A toy robot's torso is split through its hip shaft. This is the rear half, 150,000 a year. Datum: the split plane, the centre line and the hip axis; positions are (x, height) in mm.

- Front half: half widths at the split are 4.4 at -19, 15.1 at 0, 23.6 at 15, 29 at 55 and 9.4 at 79.6. It has screw bosses at (±22.4, 56) and (0, 7).
- Hip shaft: 3 mm, lying in the split, held by both halves.
- Body frame: flat face 20.6 behind, with holes at (±9.5, 48) and (±11.6, 3). A mechanism's cover lies between, 13.7 behind.
- Neck: its plate's rear face is 2.4 ahead, with holes at (0, 58.5) and (0, 68.5).
- Chest lamp: its board's back is 10.8 ahead, centred at height 55. It must be pressed forward on a 14 mm radius, within 2 mm of 30, 150 and 270 degrees.
- A lamp plug of 13 x 6 x 4.4 must pass through.

Everything in the chest is held by closing this half, so most of its features are posts. It is moulded in ABS with 1.6 mm walls, and its back lies 11.5 mm behind the split, 2.2 mm clear of the mechanism's cover.

- Four posts bridge the rest of the way to the frame. They stand beside the mechanism and take screws from behind.
- Two posts, joined by a 1 mm rib, carry the neck.
- Three 3 mm posts stand behind the lamp's board at the points asked, so the lamp needs no screws to the chest. They end 11.2 mm ahead of the split, 0.4 mm past the place of the board's back, and this half bends a little to take that up as its screws close it. Posts of 10.8 mm would touch the board but not press. The 1.6 mm board may be 10% thin, or 0.16 mm, and the mouldings may take about as much again, 0.32 mm in all, which still leaves 0.08 mm of press.
- Half a groove, 3 mm across, traps the hip shaft in the split.
- Screws to the front half sit in 5 mm wells, with their heads 1.6 mm from the split, so that short screws reach.
- The plug goes through endwise. Its section of 6 x 4.4 mm has a diagonal of 7.4 mm, so the hole is 8 mm.

The model, in CadQuery:

```python
"""Torso back. The back carries the neck on two posts and a rib, holds the chest lamp in place, and stands on the frame on four posts. Its hole passes the chest lamp's plug.

The origin is not the brief's datum: here the split is at y = -78 and the hip axis at z = 160, with +y to the rear and +z up.
"""

import math
import cadquery as cq

WALL = 1.6
DRAFT = 1.0
HIP = (-78, 160)
LONG_SCREW_L = 10
PILOT = 1.8
CLEAR = 2.6
BOSS = 5.0
WELL = 5.0
SHAFT_D = 3
TORSO_SEAM = HIP[0]
CHEST_FRONT = [(175, 23.6, -89.5, 0.55), (184, 23.8, -91, 0.52), (190, 25.2, -92.6, 0.52), (197, 27.7, -94.6, 0.55), (205, 28.8, -96, 0.58), (215, 29, -96.8, 0.6),
               (225, 28.8, -96, 0.58), (229.6, 27.4, -94.6, 0.54), (233, 20.5, -93, 0.5), (236.4, 13.4, -90.5, 0.5), (239.6, 9.4, -87, 0.5)]
BELLY_FRONT = [(141, 4.4, -86, 0.6), (143, 5.8, -88.6, 0.6), (151, 10.2, -92, 0.6), (160, 15.1, -93.2, 0.6), (169, 17.7, -93.4, 0.6), (178, 18.6, -93.2, 0.6),
               (190, 18.6, -93.8, 0.6), (199, 17, -93, 0.6)]
BACK_Y = -66.5
CHEST_BACK = [(z, half, min(BACK_Y, TORSO_SEAM + 0.6 * half), 0.55) for z, half, _, _ in CHEST_FRONT]
BELLY_BACK = [(z, half, min(BACK_Y - 1.5, TORSO_SEAM + 0.9 * half), 0.55) for z, half, _, _ in BELLY_FRONT]
TORSO_SCREWS = [(22.4, 216), (0, 167), (-22.4, 216)]
NECK_SCREWS = [(0, 218.5), (0, 228.5)]
NECK_PLATE = (-83, -80.4)
DISC_POSTS, TORSO_CABLE, TORSO_CABLE_D = [(12.6, 221), (0, 201), (-12.6, 221)], (-9.5, 215.6), 8
CHEST_BOARD_Y = -90.4
BOARD_T = 1.6
DISC_PRESS = 0.4  # how far the lamp's posts reach past the back of its board, to press it forward
FRAME = (-57.4, -55.4)
FIGURE_POSTS = [(9.5, 208), (-9.5, 208), (11.6, 163), (-11.6, 163)]


def flipped(corners):
    return [(-c[0], *c[1:]) for c in reversed(corners)]


def post(at, d, a, b, draft):
    """A round boss, pin or hole along y from a to b, d across at a. It narrows by the draft."""
    high = abs(b - a)
    return cq.Solid.makeCone(d / 2, d / 2 - high * math.tan(math.radians(draft)), high,
                             cq.Vector(at[0], a, at[1]), cq.Vector(0, math.copysign(1, b - a), 0))


def pilot(at, a, b):
    """A cored hole for a tapping screw, with its mouth at a."""
    return post(at, PILOT + 0.08, a, b, 0.6)


def neck_rib(end):
    """The rib between the neck's posts, 1 mm thick at the front, up to y = end."""
    start, low, high = NECK_PLATE[1] + 0.4, NECK_SCREWS[0][1] - 8, NECK_SCREWS[1][1]
    grow = 2 * (end - start) * math.tan(math.radians(0.5))
    return (cq.Workplane("XZ", origin=(0, end, (low + high) / 2))
            .rect(1 + grow, high - low + grow)
            .extrude(end - start, taper=0.5))


def even(rows, count=300):
    """Rows at even steps, on curves that pass through the given ones and never overshoot them."""
    steps = [math.hypot(b[0] - a[0], max(abs(v - u) for u, v in zip(a[1:], b[1:]))) for a, b in zip(rows, rows[1:])]
    rates = [[(v - u) / h for u, v in zip(a, b)] for a, b, h in zip(rows, rows[1:], steps)]
    slopes = [rates[0], *([2 * p * q / (p + q) if p * q > 0 else 0 for p, q in zip(a, b)] for a, b in zip(rates, rates[1:])), rates[-1]]
    out = []
    for i in range(count + 1):
        s, k = i * sum(steps) / count, 0
        while k < len(steps) - 1 and s > steps[k]:
            s, k = s - steps[k], k + 1
        t, h = s / steps[k], steps[k]
        out.append([(1 + 2 * t) * (1 - t) ** 2 * a + t * (1 - t) ** 2 * h * p + t * t * (3 - 2 * t) * b + t * t * (t - 1) * h * q
                    for a, b, p, q in zip(rows[k], rows[k + 1], slopes[k], slopes[k + 1])])
    return out


def curve(net):
    """The even cubic B-spline with seven control points, through its places at the knots."""
    p0, p1, p2, p3, p4, p5, p6 = net
    knots = [p0,
             p1 * (1 / 4) + p2 * (7 / 12) + p3 * (1 / 6),
             p2 * (1 / 6) + p3 * (2 / 3) + p4 * (1 / 6),
             p3 * (1 / 6) + p4 * (7 / 12) + p5 * (1 / 4),
             p6]
    return cq.Edge.makeSpline(knots, tangents=[(p1 - p0) * 3, (p6 - p5) * 3], parameters=[0, 1, 2, 3, 4], scale=False)


def skin(rows, section, wall=0, first=0, last=0, count=18):
    """A smooth solid through rows; section turns a row into the control points of an arch, which a straight line closes.

    With wall it is the room inside such a shell, and runs out past the rim.
    first and last shorten it at the ends, or lengthen it if negative.
    """
    fine = even(rows)
    kept = [k for k, r in enumerate(fine) if rows[0][0] + first - 1e-6 <= r[0] <= rows[-1][0] - last + 1e-6]
    wires = []
    for i in range(count + 1):
        k = kept[round(i * (len(kept) - 1) / count)]
        station = fine[k][0] + (min(first, 0) if i == 0 else -min(last, 0) if i == count else 0)
        net, before, after = (section(*r) for r in ([station, *fine[k][1:]], fine[max(k - 5, 0)], fine[min(k + 5, len(fine) - 1)]))
        if wall:
            net = drawn_in(net, [b - a for a, b in zip(before, after)], wall)
        wires.append(cq.Wire.assembleEdges([curve(net), cq.Edge.makeLine(net[-1], net[0])]))
    return cq.Solid.makeLoft(wires)


def drawn_in(net, along, wall):
    """A section's control points moved inward in their plane, further where the surface slopes, so that the wall stays even."""
    normal = sum(((a - net[0]).cross(b - net[0]) for a, b in zip(net, net[1:])), cq.Vector()).normalized()
    ways, out = [(b - a).normalized() for a, b in zip(net, net[1:])], []
    for here, run, come, go in zip(net, along, ways[:1] + ways, ways + ways[-1:]):
        inward = normal.cross(come + go) * (1 / (1 + come.dot(go)))
        out.append(here + inward * (wall * min(math.hypot(1, run.dot(inward.normalized()) / run.dot(normal)), 2.2)))
    past, across = 0.6 + abs(wall) / 2, (net[-1] - net[0]).normalized().cross(normal)
    out[0], out[-1] = out[0] - ways[0] * past, out[-1] + ways[-1] * past
    out[-1] = out[-1] + across * (out[0] - out[-1]).dot(across)
    return out


def arch(rim, rows):
    """Sections of a limb that is open at y = rim, from rows (z, x0, x1, y of the crown, fullness). Sides and ends have draft."""
    middle, reach = (rows[0][0] + rows[-1][0]) / 2, (rows[-1][0] - rows[0][0]) / 2

    def section(z, x0, x1, crown, full):
        half, deep = (x1 - x0) / 2, crown - rim
        side = [(half, 0), (half - 0.045 * full * abs(deep), full * deep), (0.9 * full * half, deep), (0, deep)]
        return [cq.Vector(x0 + half + x, rim + y, z + 0.02 * abs(y) * (middle - z) / reach) for x, y in side + flipped(side[:3])]
    return section


def limb(rows, rim, wall=0, first=0, last=0):
    return skin(rows, arch(rim, rows), wall, first, last, max(18, 2 * len(rows)))


def centred(rows):
    """Rows (z, half width, y of the crown, fullness) as rows of a limb."""
    return [(z, -half, half, crown, full) for z, half, crown, full in rows]


def trunk(chest, belly, wall=0):
    """Half of the torso as a solid, or with wall the room in it."""
    upper = limb(centred(chest), TORSO_SEAM, wall, wall, -1 if wall else 0)
    lower = limb(centred(belly), TORSO_SEAM, wall, 1.5 * wall)
    return cq.Workplane(obj=upper).union(lower)


floor = TORSO_SEAM + WALL

# the shell, on its four posts
torso = trunk(CHEST_BACK, BELLY_BACK)
for at in FIGURE_POSTS:
    torso = torso.union(post(at, BOSS + 0.4, floor + 1, FRAME[0], 0.6))
torso = torso.cut(trunk(CHEST_BACK, BELLY_BACK, WALL))

# bosses and rib inside, which end within the wall
room = trunk(CHEST_BACK, BELLY_BACK, WALL / 2)
inner = [
    *(post(at, WELL + 2.6, TORSO_SEAM, -60, -DRAFT) for at in TORSO_SCREWS),
    *(post(at, BOSS + 0.6, NECK_PLATE[1], -60, -0.5) for at in NECK_SCREWS),
    neck_rib(-60),
    *(post(at, 3, TORSO_SEAM, -60, -0.5) for at in DISC_POSTS),
]
for tool in inner:
    torso = torso.union(room.intersect(tool))

# their ends in front of the seam
for at in NECK_SCREWS:
    torso = torso.union(post(at, BOSS + 0.6, NECK_PLATE[1], TORSO_SEAM + 1, -0.5))
torso = torso.union(neck_rib(TORSO_SEAM + 1))
for at in DISC_POSTS:
    torso = torso.union(post(at, 3, TORSO_SEAM, CHEST_BOARD_Y + BOARD_T - DISC_PRESS, DRAFT))

# screw wells, clearance holes and pilots
for at in TORSO_SCREWS:
    torso = torso.cut(post(at, WELL, floor, -60, -DRAFT))
torso = torso.cut(cq.Workplane("XZ", origin=(0, TORSO_SEAM, 0)).pushPoints(TORSO_SCREWS).circle(CLEAR / 2).extrude(-WALL))
for at in FIGURE_POSTS:
    torso = torso.cut(pilot(at, FRAME[0], BACK_Y + 0.2))
for at in NECK_SCREWS:
    torso = torso.cut(pilot(at, NECK_PLATE[1], NECK_PLATE[1] + LONG_SCREW_L - 1))

# hip shaft and cable
torso = torso.cut(cq.Workplane("YZ").pushPoints([HIP]).circle(SHAFT_D / 2).extrude(20, both=True))
torso = torso.cut(cq.Workplane("XZ", origin=(0, -72, 0)).pushPoints([TORSO_CABLE]).circle(TORSO_CABLE_D / 2).extrude(-12))

result = torso
```
